Job: close the far end of a small seat motor, carry the second bearing and guide a drive cable. Zero is the housing's end face on the shaft's axis, outward positive; sizes in mm.

- Housing inside: radius 18, flats at Y = ±15, corners between them rounded to 6; the sheet is 2 thick.
- Bush: 12 ball, 7 long, centre at 5; its 0.5 spring plate, 19 round with flats at X = ±8.3, lies at 2.4, with 1.8 holes at (±6.5, ±3.9).
- Ferrule 9 x 10 on the axis; the shaft, 6 in diameter, ends at 10.
- Bracket at 21: 4 mm thread-forming screws at (0, ±13), 15 deep.
- Two M3 x 0.5 bolts arrive at (-17.5, 14.3) and (17.5, -14.3) and must be held here.
- The winding turns up to -1.3, within a radius of 13.1, its outer edge rounded to 4.5.
- Magnets, centred on ±X, end at -5.3 and must not creep outward.
- A spring bow of 1.4 wire lies on each flat, 14.3 from the axis, up to -0.35. It must not fall toward the winding.
- Torque 0.53 Nm. Yearly need: 200,000.

The winding comes within 1.3 mm of the housing's end, so a full plate can't enter there. I set the floor back to the end face and leave only two lips inside the housing, on the curved sides. They reach round into the housing's corners, so they locate the cap with 0.15 mm of play and take the torque. With a floor only under the lobes, the valleys beside the screw bosses would leave four gaps into the housing, each wide enough for a 3 mm ball. So the 2 mm floor runs across them, out to 14.85 mm from the axis at each flat, which leaves 0.15 mm to the housing's inside and keeps the floor off its edge there.

Two curved stops reach 4.9 mm in and end 0.4 mm short of the magnets. A tongue under each spring bow, 5 mm wide and 2 mm long, leaves the wire 0.15 mm and keeps it off the winding. The feet of the screw bosses shut the bows in from behind.

The cap is moulded in PA6-GF30 along its axis. The ears are 10 mm thick, and their cored holes are tapped M3, which gives 10 mm of thread in plastic and saves two nuts. Bosses and spigot rise to 21 mm; the rest stays 10 mm high, with two ribs to stiffen the floor. Four staked studs hold the bush's spring plate.

CAD program (CadQuery, mm):

```python
"""End cap."""

from math import cos, radians, sin, sqrt, tan
import cadquery as cq

DRAFT = 0.6
LENGTH, RADIUS, FLAT, CORNER, SHEET = 60, 20, 17, 8, 2  # the sheet returns the magnets' flux
CAP_H, CAP_WALL, CAP_PLATE, CAP_PLAY = 10, 1.5, 2, 0.15
VALLEY_X, VALLEY_Y, LOBE_R = 4.5, 9.6, 2.8
BOSSES, BOSS_D, BOSS_H, BOSS_MOUTH = [(0, 13), (0, -13)], 8.5, 21, 4.2
BOSS_PILOT, MOUTH_DEPTH, BOSS_FLOOR = 3.5, 2, 2.5  # for the 4 mm thread-forming screws of the cable plate
SPIGOT_D, SPIGOT_BORE = 12.2, 9.4  # takes the 9 mm ferrule of a flexible seat drive cable
BOLT_X, BOLT_Y, EAR_X, EAR_Y = 17.5, 14.3, 20.5, 18
SPIGOT_FLOOR, SHAFT_HOLE, HUB_R, BUSH_Z, RETAINER_Z = 10.5, 7, 10.9, 5, 2.4
SPREAD = 1.8
BOLT_D = 3
LAMINATIONS = 60
LAMINATION_T = 0.5
CORE_Z = -50.7
CORE_L = LAMINATIONS * LAMINATION_T
BUSH_BALL = 12
BUSH_BAND = 12
BAND_L = 3.6
RETAINER_D, RETAINER_W, RETAINER_T = 19, 16.6, 0.5
STUDS = [(x, y) for x in (6.5, -6.5) for y in (3.9, -3.9)]
STUD_D = 1.6
MAGNET_L = 38
MAGNET_PLAY = 0.4
MAGNET_Z = CORE_Z + (CORE_L - MAGNET_L) / 2
BOW_WIRE = 1.4
BOW_Y = FLAT - SHEET - BOW_WIRE / 2
TONGUE_W, TONGUE_T, TONGUE_L = 5, 1, 2


def level(z):
    return cq.Workplane("XY", origin=(0, 0, z))


def can_section(inset):
    """The housing's outline, a circle with two flats, so far in from its outside."""
    return (
        cq.Sketch()
        .circle(RADIUS - inset)
        .rect(3 * RADIUS, 2 * (FLAT - inset), mode="i")
        .clean()
        .vertices(">Y or <Y")
        .fillet(CORNER - inset)
        .reset()
    )


def cap_section(inset, ears=False):
    """A cap's outline: two lobes with a valley for each boss, and ears for the tie bolts on one diagonal."""
    x, y = VALLEY_X + 0.41 * inset, VALLEY_Y - inset
    ear = [(0, 0), (0, EAR_Y), (-EAR_X, EAR_Y), (-EAR_X, 8), (-RADIUS, 0), (0, 0)]
    valley = [(-x, y), (x, y), (x + 12, y + 12), (-x - 12, y + 12), (-x, y)]
    s = cq.Sketch().circle(RADIUS - inset)
    if ears:
        s = s.polygon(ear).polygon(ear, 180)
    s = s.polygon(valley, mode="s").polygon(valley, 180, mode="s").clean()
    middle = cq.selectors.BoxSelector((-30, -y - 2, -1), (30, y + 2, 1))
    return s.vertices(-middle).fillet(LOBE_R - inset).reset()


def rib(a, b, height, width=1.3):
    """A drafted rib that stands on the cap's plate."""
    return (
        cq.Workplane("XY")
        .center((a + b) / 2, 0)
        .slot2D(abs(b - a) + width, width)
        .extrude(height, taper=DRAFT)
    )


def cap_shell():
    """The walls of a cap, with its ears and the plate that enters the housing."""
    room = level(0).placeSketch(cap_section(CAP_WALL)).extrude(CAP_H, taper=-DRAFT)
    plate = level(-CAP_PLATE).placeSketch(can_section(SHEET + CAP_PLAY)).extrude(CAP_PLATE)
    return (
        level(0)
        .placeSketch(cap_section(0, ears=True))
        .extrude(CAP_H, taper=DRAFT)
        .cut(room)
        .union(plate)
    )


def boss_relief():
    """The bosses stand clear of the housing's edge, so that only the lobes bear on it."""
    y = FLAT - SHEET - CAP_PLAY + 3 / 2
    return level(0).pushPoints([(0, y), (0, -y)]).rect(BOSS_D, 3).extrude(1.5)


def cap_bosses():
    """Bearing hub, cable spigot and both screw bosses."""
    body = (
        cq.Workplane("XZ")
        .polyline([(0, 0), (HUB_R, 0), (HUB_R - 0.1, RETAINER_Z + 1.1), (SPIGOT_D / 2, BUSH_Z + 4.8),
                   (SPIGOT_D / 2 - 0.2, BOSS_H), (0, BOSS_H)])
        .close()
        .revolve(360, (0, 0, 0), (0, 1, 0))
    )
    for x, y in BOSSES:
        body = body.union(cq.Solid.makeCone(BOSS_D / 2, BOSS_D / 2 - 0.3, BOSS_H, cq.Vector(x, y, 0)))
    return body.edges(">Z").fillet(0.3).cut(boss_relief())


def bearing_room():
    """Seat of the retainer, ball seat of the bush and the way for the shaft."""
    ball, band, seat = BUSH_BALL / 2, BUSH_BAND / 2 + 0.2, RETAINER_D / 2 + 0.1
    low, middle, high = [(sqrt(ball**2 - h**2), BUSH_Z + h) for h in (BAND_L / 2 + 0.3, 2.7, 3.3)]
    # flats, to match those of the bush's spring plate
    flats = level(-CAP_PLATE).rect(RETAINER_W + 0.3, 2 * RADIUS).extrude(BOSS_H, taper=DRAFT)
    return (
        cq.Workplane("XZ")
        .moveTo(*high)
        .threePointArc(middle, low)
        .lineTo(band, low[1])
        .lineTo(band + 0.06, RETAINER_Z)
        .lineTo(seat, RETAINER_Z)
        .lineTo(seat + 0.1, -CAP_PLATE)
        .lineTo(0, -CAP_PLATE)
        .lineTo(0, SPIGOT_FLOOR)
        .lineTo(SHAFT_HOLE / 2, SPIGOT_FLOOR)
        .lineTo(SHAFT_HOLE / 2, BUSH_Z + 4)
        .lineTo(high[0] - 0.2, BUSH_Z + 4)
        .close()
        .revolve(360, (0, 0, 0), (0, 1, 0))
        .intersect(flats)
    )


def studs():
    """Pegs through the retainer; hot staking spreads their ends to heads."""
    end = RETAINER_Z - RETAINER_T
    heads = level(end - STUD_D / 2).pushPoints(STUDS).circle(SPREAD * STUD_D / 2).extrude(STUD_D / 2)
    return level(end).pushPoints(STUDS).circle(STUD_D / 2).extrude(RETAINER_T).union(heads)


def bore(d, depth, x=0, y=0):
    """A drafted bore, so deep from the top of the bosses."""
    return cq.Solid.makeCone(d / 2 - depth * tan(radians(DRAFT)), d / 2, depth, cq.Vector(x, y, BOSS_H - depth))


def cap_bores():
    """The bearing's room, round the studs that hold its retainer; the spigot's bore and the screw holes."""
    bores = bearing_room().cut(studs()).union(bore(SPIGOT_BORE, BOSS_H - SPIGOT_FLOOR))
    for x, y in BOSSES:
        for d, depth in ((BOSS_MOUTH, MOUTH_DEPTH), (BOSS_PILOT, BOSS_H - BOSS_FLOOR)):
            bores = bores.union(bore(d, depth, x, y))
        bores = bores.union(
            cq.Solid.makeCone(BOSS_MOUTH / 2 - 0.1, BOSS_MOUTH / 2 + 0.3, 0.4, cq.Vector(x, y, BOSS_H - 0.4))
        )
    return bores


def magnet_stops(start, end):
    """Two curved lips along the housing's wall that end just short of the magnets."""
    r, c, s = RADIUS - SHEET - 1, cos(radians(30)), sin(radians(30))

    def outline(z, t):
        outer, inner = r + t, r - t
        return (
            level(z)
            .moveTo(outer * c, -outer * s)
            .threePointArc((outer, 0), (outer * c, outer * s))
            .threePointArc((r * c - t * s, r * s + t * c), (inner * c, inner * s))
            .threePointArc((inner, 0), (inner * c, -inner * s))
            .threePointArc((r * c - t * s, -r * s - t * c), (outer * c, -outer * s))
            .close()
            .val()
        )

    half = 1.4 / 2
    lip = cq.Solid.makeLoft(
        [outline(start, half), outline(end, half - (start - end) * tan(radians(DRAFT)))], True
    )
    return cq.Workplane(obj=lip).mirror("YZ", union=True)


# The plate is set back to make room for the winding, and leaves two lips in the housing
body = (
    cap_shell()
    .cut(level(-CAP_PLATE).placeSketch(can_section(SHEET + CAP_WALL + 0.3)).extrude(CAP_PLATE))
    .cut(level(-CAP_PLATE).rect(RADIUS, 2 * FLAT).extrude(CAP_PLATE))
    .union(level(0).placeSketch(cap_section(CAP_WALL / 2)).extrude(CAP_PLATE))
    .union(level(0).placeSketch(can_section(SHEET + CAP_PLAY)).extrude(CAP_PLATE))  # closes the valleys
    .union(cap_bosses())
)
for side in (1, -1):
    body = body.union(rib(side * 7, side * (RADIUS - 1), CAP_H - 2))
body = body.union(magnet_stops(-CAP_PLATE, -LENGTH - MAGNET_Z + MAGNET_PLAY))

# a tongue under each magnet spring's bow keeps it from the armature
y = BOW_Y - BOW_WIRE / 2 - CAP_PLAY
tongues = (
    cq.Workplane("YZ")
    .polyline([(y - TONGUE_T, 0), (y - TONGUE_T, -TONGUE_L), (y - 0.3, -TONGUE_L), (y, 0.6 - TONGUE_L), (y, 0)])
    .close()
    .extrude(TONGUE_W / 2, both=True)
    .mirror("XZ", union=True)
)
bolts = level(0).pushPoints([(-BOLT_X, BOLT_Y), (BOLT_X, -BOLT_Y)]).circle(BOLT_D / 2).extrude(CAP_H)

result = body.union(tongues).cut(cap_bores()).cut(bolts)
```
